The battery of our mini drone is a soft pouch, 23 x 17 x 6.5 mm, that lies over a crowded circuit board. It must not touch screws or parts, nor slide about when the toy crashes. Please design what it lies in.

Zero is the board's top face at its centre, with x along the pouch. Parts under the pouch reach up to 1.65 mm. Two 1.3 mm pins stand up 1.7 mm through the board at (11, 5.9) and (-11, -1.5). The board is supported from below at both, and at (11, -5.9). The round housing has 15.2 mm inside radius. Taller plugs start 11 mm from the x axis on both sides. Foam presses the 4.6 g pouch down from above. One per toy, 200,000 a year; it should lift out by hand.

A pouch is safe on a smooth floor, so the cradle is a 0.75 mm plate of injection-moulded PP, held 1.9 mm above the board. That clears the tallest part by 0.25 mm.

It stands on three hollow legs, right over the points where the board is supported, so the foam's pressure doesn't bend the board. Two of the legs drop over the pins with 0.2 mm of play and locate the cradle without screws.

Four short walls, 3.5 mm high, keep the pouch from sliding. They leave it nearly 0.4 mm on each side and have a chamfer at the top inner edge, so it goes in without scraping. The side walls end 9.65 mm from the x axis, over 1 mm short of the plugs. The floor's corners are cut to 14.2 mm radius, which leaves 1 mm to the housing. The open corners leave room for leads.

CAD program (build123d, mm):

```python
"""Cell cradle. A smooth floor over the board's parts and screws, with four walls round the pouch, on three hollow legs. The pouch lies on z = 0."""

from build123d import *

DRAFT = 1.5
FINE_DRAFT = 0.6
LEAD_IN = 0.3
CRADLE_LEGS = ((11, 5.9), (-11, -1.5), (11, -5.9))  # each stands where the board is supported from below
PIN_D = 1.3
PIN_PLAY = 0.2
THIN_WALL = 0.75
CELL_L = 23
CELL_W = 17
CRADLE_GAP, CRADLE_PLAY, CRADLE_R = 1.9, 0.4, 14.2  # over the board, round the pouch, and across the floor's corners
CRADLE_SIDE, CRADLE_END, CRADLE_H = 10, 7, 3.5  # its walls
UP = (Align.CENTER, Align.CENTER, Align.MIN)


def around(angles, r=0, z=0):
    """Places at these angles round the centre line, each with its x pointing outward."""
    return [Rot(0, 0, angle) * Pos(r, 0, z) for angle in angles]


half_l, half_w = CELL_L / 2 + CRADLE_PLAY, CELL_W / 2 + CRADLE_PLAY
hole = (PIN_D + PIN_PLAY) / 2
with BuildPart() as cradle:
    with BuildSketch():
        Rectangle(2 * (half_l + THIN_WALL), CELL_W)
        Rectangle(CRADLE_SIDE + 0.4, 2 * (half_w + THIN_WALL))
        Circle(CRADLE_R, mode=Mode.INTERSECT)
    extrude(amount=-THIN_WALL, taper=DRAFT)
    for angles, r, long in (((0, 180), half_l, CRADLE_END), ((90, 270), half_w, CRADLE_SIDE)):
        with BuildPart(mode=Mode.PRIVATE) as wall:
            with BuildSketch(Plane.XY):
                with Locations((r + THIN_WALL, 0)):
                    Rectangle(THIN_WALL + 0.05, long, align=(Align.MAX, Align.CENTER))
            extrude(amount=CRADLE_H, taper=FINE_DRAFT)
            chamfer(wall.edges().group_by(Axis.Z)[-1].sort_by(Axis.X)[0], LEAD_IN)
        with Locations(*around(angles)):
            add(wall.part)
    with Locations(*[(x, y, -THIN_WALL - CRADLE_GAP) for x, y in CRADLE_LEGS]):
        Cone(hole + THIN_WALL, hole + THIN_WALL + 0.03, CRADLE_GAP, align=UP)
        Cone(hole + 0.02, hole, CRADLE_GAP, align=UP, mode=Mode.SUBTRACT)

result = cradle.part
```
